This is the body of a sterile, single-use cell culture cup, 300,000 a year, holding 3 ml of medium (0.03 N) at 4 to 37 °C. With heights from the well's floor, a taut PET film 0.012 mm thick, with 8 µm pores right through it, closes its underside at 1.0 mm, leak-tight all round the seam, trimmed to 26.2 mm across with 24.8 mm left free. The body stands in a well 34.8 mm across at the floor, 35.5 mm at the top and 17.5 mm deep, or hangs on that well's edge, whose wall is usually 1.1 mm thick and open behind at one corner. Hanging, it stays within 3° of level, 3 mm off the floor, and medium mustn't creep up beside it. Whatever it hangs by must enter the well when the body stands, bear 2 N from forceps, and come off under 15 N, leaving nothing above the rim. Levels must show through the side.

Clear, brittle and cheap, medical polystyrene lets the levels show and snaps cleanly. I injection-mould the body in one piece, with a wall mostly 1.1 to 1.4 mm thick.

Anything centred that rests on the edge can't enter the well, so I use one hook and let the cup hang off centre. Hook and feet span 33.95 mm. Two of the three feet flank the hook and stop the cup's swing against the well's wall. The shelf, 12.3 mm up, leaves about 5 mm below.

The hook's root is 0.65 mm thick and 8.6 mm wide, about 0.7 mm with its blend. Two newtons over the leg, 4 mm out, give 8 / 0.70 = 11 MPa, or 23 MPa with a factor of two for the corner, against polystyrene's 45 MPa. A 0.5 mm notch keeps the stub low.

A recess under the hook widens the close gap to about 1.3 mm against creeping medium. Two mould slides form it and the hook's underside. Below, an unbroken bead 0.7 mm wide melts into the film's pores and keys there, as polystyrene doesn't fuse with PET.

CAD program (CadQuery, mm):

```python
"""Housing."""

from math import radians, tan

import cadquery as cq

BORE_R, RIM_R, RIM_ROUND = 12.4, 13.6, 0.2
SEAL_Z, WALL_H = 1.0, 10.0
RIM_Z = SEAL_Z + WALL_H
PARTING_Z = 1.5                     # the wall and the feet are widest here
BORE_DRAFT, WALL_DRAFT, NOSE_DRAFT, SLIDE_DRAFT = 0.5, 1, 0.5, 0.5
BEAD_W, BEAD_H, BEAD_FLANK, SHOULDER_R = 0.7, 0.2, 30, 13.5
PANEL_X, RECESS_X = 11.6, 12.1
PANEL_STEP, RECESS_R = 0.1, 13.1
RECESS_Z, RECESS_H, RECESS_ROUND = 4.7, 5.2, 0.8
NOTCH_Z, NOTCH_ANGLE, RAMP_ANGLE = 10.5, 50, 20
ROOT_T, ROOT_ROUND = 0.65, 0.3      # the break line
HOOK_W, KNEE_Z, NECK_LEAN = 8.6, 11.3, 18
SHELF_R, SHELF_Z, SHELF_T, NOSE_W = 16.0, 12.3, 1.2, 1.7
HOOK_Z = SHELF_Z + SHELF_T
CREST_ROUND, THROAT_ROUND, NOSE_ROUND, EDGE_ROUND = 1.0, 0.4, 1.5, 0.25
LEG_IN, LEG_OUT, LEG_Z, LEG_T = 15.75, 18.35, 7.6, 1.5
LEG_LEAD, LEG_TOP_ROUND, LEG_TIP_ROUND, LEG_EDGE_ROUND = 3, 0.8, 0.5, 0.3
BEARING_Z, LEG_RELIEF, LEG_ROOT_ROUND = 11.1, 0.5, 0.4    # where the leg bears on the well's wall
RIDGE_X, RIDGE_Z, RIDGE_PITCH, RIDGE_SLANT = 17.15, 9.0, 2.2, 52
RIDGE_L, RIDGE_W, RIDGE_H, RIDGE_DRAFT = 2.5, 0.5, 0.2, 30
DIMPLE_X, DIMPLE_D, DIMPLE_DEPTH = 16.9, 0.8, 0.15
FEET, FOOT_R, FOOT_H = 3, 15.6, 2.85
ARM_R, ARM_W, ARM_T, ARM_DRAFT, GROOVE_W = 15.4, 2.1, 0.8, 10, 0.8
TOE_W, TOE_T, TOE_H, TOE_DRAFT = 2.4, 0.8, 2.1, 3
ARM_ROOT_ROUND, ARM_END_ROUND, GROOVE_ROUND, TOE_ROUND, SOLE_ROUND = 0.8, 0.5, 0.3, 0.3, 0.2
MARK_PLACES, MARK_D, MARK_DEPTH = 8, 1.0, 0.05
SHELF_MARK_X, SHELF_MARK_D = 15.2, 1.5


def run(height, angle):
    """How far a face that leans by this angle moves aside over this height."""
    return height * tan(radians(angle))


def nearest(body, *points):
    """The edges of the body that pass nearest to these points."""
    vertices = [cq.Vertex.makeVertex(*point) for point in points]
    return body.newObject([min(body.edges().vals(), key=vertex.distance) for vertex in vertices])


def rounded(points, rounds):
    """A polygon with some corners rounded, given as pairs of corner and radius."""
    sketch = cq.Sketch().polygon([*points, points[0]])
    for corner, radius in rounds:
        sketch = sketch.reset().vertices(cq.selectors.NearestToPointSelector(corner)).fillet(radius)
    return sketch.reset()


def panel_r(z):
    return RIM_R - PANEL_STEP + run(RIM_Z - z, WALL_DRAFT)


BASE_R = RIM_R + run(RIM_Z - PARTING_Z, WALL_DRAFT)
MOUTH_R = BORE_R + run(WALL_H, BORE_DRAFT)
BEAD_R = BORE_R + BEAD_W
ROOT_R = panel_r(NOTCH_Z)


def wall():
    bead_root = (BEAD_R + run(BEAD_H, BEAD_FLANK), SEAL_Z + BEAD_H)
    section = rounded(
        [(BORE_R, SEAL_Z), (BEAD_R, SEAL_Z), bead_root, (SHOULDER_R, SEAL_Z + BEAD_H),
         (BASE_R, PARTING_Z), (RIM_R, RIM_Z), (MOUTH_R, RIM_Z)],
        [((RIM_R, RIM_Z), RIM_ROUND), ((MOUTH_R, RIM_Z), RIM_ROUND), (bead_root, BEAD_H)],
    )
    body = cq.Workplane("XZ").placeSketch(section).revolve()
    # Notch with a ramp at each end
    spread = run(SHELF_R, NOTCH_ANGLE / 2)
    notch = (
        cq.Workplane("XY", origin=(0, 0, NOTCH_Z))
        .polyline([(0, 0), (SHELF_R, -spread), (SHELF_R, spread)])
        .close()
        .extrude(SHELF_T, taper=RAMP_ANGLE - 90)
    )
    # Ejector marks
    step = 360 / MARK_PLACES
    marks = (
        cq.Workplane("XY", origin=(0, 0, RIM_Z))
        .polarArray((MOUTH_R + RIM_R) / 2, step, step, MARK_PLACES - 1, fill=False)
        .circle(MARK_D / 2)
        .extrude(-MARK_DEPTH)
    )
    return body.cut(notch).cut(marks)


def slide_room(x, reach=RIM_R):
    """The room beyond x that the mould's two slides share: it widens from y = 0 the way each of them leaves."""
    widest = x - run(reach, SLIDE_DRAFT)
    return (
        cq.Workplane("XY")
        .polyline([(x, 0), (widest, -reach), (x + reach, -reach), (x + reach, reach), (widest, reach)])
        .close()
        .extrude(HOOK_Z)
    )


def relief():
    """What the panel and the recess take from the wall."""
    section = (
        cq.Sketch()
        .push([((RECESS_R + SHELF_R) / 2, RECESS_Z)])
        .rect(SHELF_R - RECESS_R, RECESS_H)
        .reset()
        .vertices()
        .fillet(RECESS_ROUND)
        .reset()
    )
    recess = cq.Workplane("XZ").placeSketch(section).revolve().intersect(slide_room(RECESS_X))
    panel = (
        cq.Workplane("XZ")
        .polyline([(panel_r(0), 0), (LEG_OUT, 0), (LEG_OUT, HOOK_Z), (panel_r(HOOK_Z), HOOK_Z)])
        .close()
        .revolve()
        .intersect(slide_room(PANEL_X))
    )
    return panel.union(recess)


def hook_underside():
    """The back of the neck, the underside of the shelf and the leg, oversize above and outside."""
    throat = ROOT_R + run(SHELF_Z - NOTCH_Z, NECK_LEAN)
    tip = LEG_IN + run(BEARING_Z - LEG_Z, LEG_LEAD)
    end, beyond, top = LEG_OUT + 1, LEG_OUT + 2, HOOK_Z + 1
    half_notch = (NOTCH_ANGLE / 2, (0, 0, 0), (0, -1, 0))    # from y = 0 towards -y
    neck = (
        cq.Workplane("XZ")
        .polyline([(MOUTH_R, NOTCH_Z - 1), (ROOT_R, NOTCH_Z),
                   (ROOT_R + run(top - NOTCH_Z, NECK_LEAN), top), (MOUTH_R, top)])
        .close()
        .revolve(*half_notch)
    )
    # The shelf's underside rises from y = 0 by the slide's draft
    above = (
        cq.Workplane("YZ")
        .polyline([(0, SHELF_Z), (0, top), (-beyond, top), (-beyond, SHELF_Z + run(beyond, SLIDE_DRAFT))])
        .close()
        .extrude(beyond + 1)
    )
    shelf = (
        cq.Workplane("XZ")
        .polyline([(MOUTH_R, NOTCH_Z), (beyond, NOTCH_Z), (beyond, top), (MOUTH_R, top)])
        .close()
        .revolve(*half_notch)
        .intersect(above)
    )
    # Leg: a lead-in for the well's wall, and a relief that keeps the root's blend off the well's edge
    relief_end = LEG_IN + LEG_RELIEF * (HOOK_Z - BEARING_Z) / (SHELF_Z - BEARING_Z)
    leg = (
        cq.Workplane("XZ")
        .polyline([(tip, LEG_Z), (end, LEG_Z), (end, HOOK_Z), (relief_end, HOOK_Z), (LEG_IN, BEARING_Z)])
        .close()
        .extrude(LEG_T / 2, taper=SLIDE_DRAFT)
    )
    body = shelf.union(neck).union(leg)
    body = nearest(body, (throat, -LEG_T, SHELF_Z)).fillet(THROAT_ROUND)
    body = nearest(body, *[(LEG_IN, -LEG_T / 4, z) for z in (LEG_Z, BEARING_Z)]).fillet(LEG_TIP_ROUND)
    body = nearest(body, (LEG_IN, -LEG_T / 2, NOTCH_Z)).fillet(LEG_EDGE_ROUND)
    body = nearest(body, (RIDGE_X, -LEG_T / 2, SHELF_Z)).fillet(LEG_ROOT_ROUND)
    return body.mirror("XZ", union=True)


def hook():
    knee = (ROOT_R - ROOT_T + run(KNEE_Z - NOTCH_Z, WALL_DRAFT), KNEE_Z)
    crest = (knee[0] + run(HOOK_Z - KNEE_Z, NECK_LEAN), HOOK_Z)
    nose = (LEG_OUT - run(HOOK_Z - LEG_Z, NOSE_DRAFT), HOOK_Z)
    # The shelf narrows to a nose over the leg
    reach = LEG_OUT + 1
    spread = run(SHELF_Z, WALL_DRAFT)    # the plan is drawn at z = 0, its sizes hold at the shelf's underside
    plan = (
        cq.Sketch()
        .circle(SHELF_R + spread)
        .push([(reach / 2, 0)])
        .rect(reach, NOSE_W + 2 * spread)
        .clean()
        .reset()
        .vertices(cq.selectors.BoxSelector((LEG_IN, -NOSE_W, -1), (SHELF_R + spread, NOSE_W, 1)))
        .fillet(NOSE_ROUND - spread)
        .reset()
        .push([(reach / 2, 0)])
        .rect(reach, HOOK_W + 2 * spread, mode="i")
        .reset()
    )
    # Neck and top follow the wall's curve
    section = rounded(
        [(knee[0] - run(KNEE_Z, WALL_DRAFT), 0), (LEG_OUT + run(LEG_Z, NOSE_DRAFT), 0), nose, crest, knee],
        [(knee, CREST_ROUND), (crest, CREST_ROUND), (nose, LEG_TOP_ROUND)],
    )
    body = (
        cq.Workplane("XY")
        .placeSketch(plan)
        .extrude(HOOK_Z + 1, taper=WALL_DRAFT)
        .intersect(cq.Workplane("XZ").placeSketch(section).revolve())
    )
    body = body.edges(">Z").filter(lambda edge: abs(edge.Center().y) > NOSE_W / 4).fillet(EDGE_ROUND)
    # The root is blended into the notch's floor, so that handling doesn't start the break
    body = body.union(cq.Workplane("XY", origin=(0, 0, NOTCH_Z)).circle(RIM_R + 1).extrude(-2))
    body = nearest(body, (ROOT_R - ROOT_T, 0, NOTCH_Z)).fillet(ROOT_ROUND)
    body = body.intersect(hook_underside())
    # Two slanting ridges on each side of the leg
    ridges = (
        cq.Workplane("XZ", origin=(0, -LEG_T / 2, 0))
        .pushPoints([(RIDGE_X, RIDGE_Z), (RIDGE_X, RIDGE_Z + RIDGE_PITCH)])
        .slot2D(RIDGE_L, RIDGE_W, RIDGE_SLANT)
        .extrude(RIDGE_H, taper=RIDGE_DRAFT)
    )
    body = body.union(ridges).union(ridges.mirror("XZ"))
    # Ejector mark on the shelf, dimple over the leg
    mark = (
        cq.Workplane("XY", origin=(SHELF_MARK_X, 0, HOOK_Z))
        .circle(SHELF_MARK_D / 2)
        .extrude(-MARK_DEPTH)
    )
    dimple = cq.Solid.makeCone(
        DIMPLE_D / 2 - DIMPLE_DEPTH, DIMPLE_D / 2, DIMPLE_DEPTH, cq.Vector(DIMPLE_X, 0, HOOK_Z - DIMPLE_DEPTH)
    )
    return body.cut(mark).cut(cq.Workplane(obj=dimple))


def foot():
    start = BORE_R + BEAD_W / 2
    # Arm, blended into the wall
    plan = rounded(
        [(start, -ARM_W), (RIM_R, -ARM_W), (RIM_R, -ARM_W / 2), (ARM_R, -ARM_W / 2),
         (ARM_R, ARM_W / 2), (RIM_R, ARM_W / 2), (RIM_R, ARM_W), (start, ARM_W)],
        [((RIM_R, -ARM_W / 2), ARM_ROOT_ROUND), ((RIM_R, ARM_W / 2), ARM_ROOT_ROUND)],
    )
    arm = (
        cq.Workplane("XY", origin=(0, 0, PARTING_Z))
        .placeSketch(plan)
        .extrude(FOOT_H - PARTING_Z, taper=ARM_DRAFT)
    )
    arm = nearest(arm, (ARM_R, 0, FOOT_H)).fillet(ARM_END_ROUND)
    # A groove leaves a rib along each edge
    floor, floor_z = GROOVE_W / 2, PARTING_Z + ARM_T
    mouth = floor + run(ARM_T, ARM_DRAFT)
    groove = rounded(
        [(-floor, floor_z), (floor, floor_z), (mouth, floor_z + ARM_T), (-mouth, floor_z + ARM_T)],
        [((-floor, floor_z), GROOVE_ROUND), ((floor, floor_z), GROOVE_ROUND)],
    )
    arm = arm.cut(cq.Workplane("YZ").placeSketch(groove).extrude(FOOT_R))
    # Toe, a little wider than the arm
    outline = (
        cq.Sketch()
        .push([(FOOT_R - TOE_T / 2, 0)])
        .rect(TOE_T, TOE_W)
        .reset()
        .vertices()
        .fillet(TOE_ROUND)
        .reset()
    )
    waist = cq.Workplane("XY", origin=(0, 0, PARTING_Z)).placeSketch(outline)
    toe = (
        waist.extrude(-PARTING_Z, taper=TOE_DRAFT)
        .union(waist.extrude(TOE_H - PARTING_Z, taper=TOE_DRAFT))
        .faces("<Z or >Z")
        .edges()
        .fillet(SOLE_ROUND)
    )
    return toe.union(arm)


housing = wall().cut(relief()).union(hook())
one_foot = foot()
for i in range(FEET):
    housing = housing.union(one_foot.rotate((0, 0, 0), (0, 0, 1), 180 + i * 360 / FEET))

result = housing
```
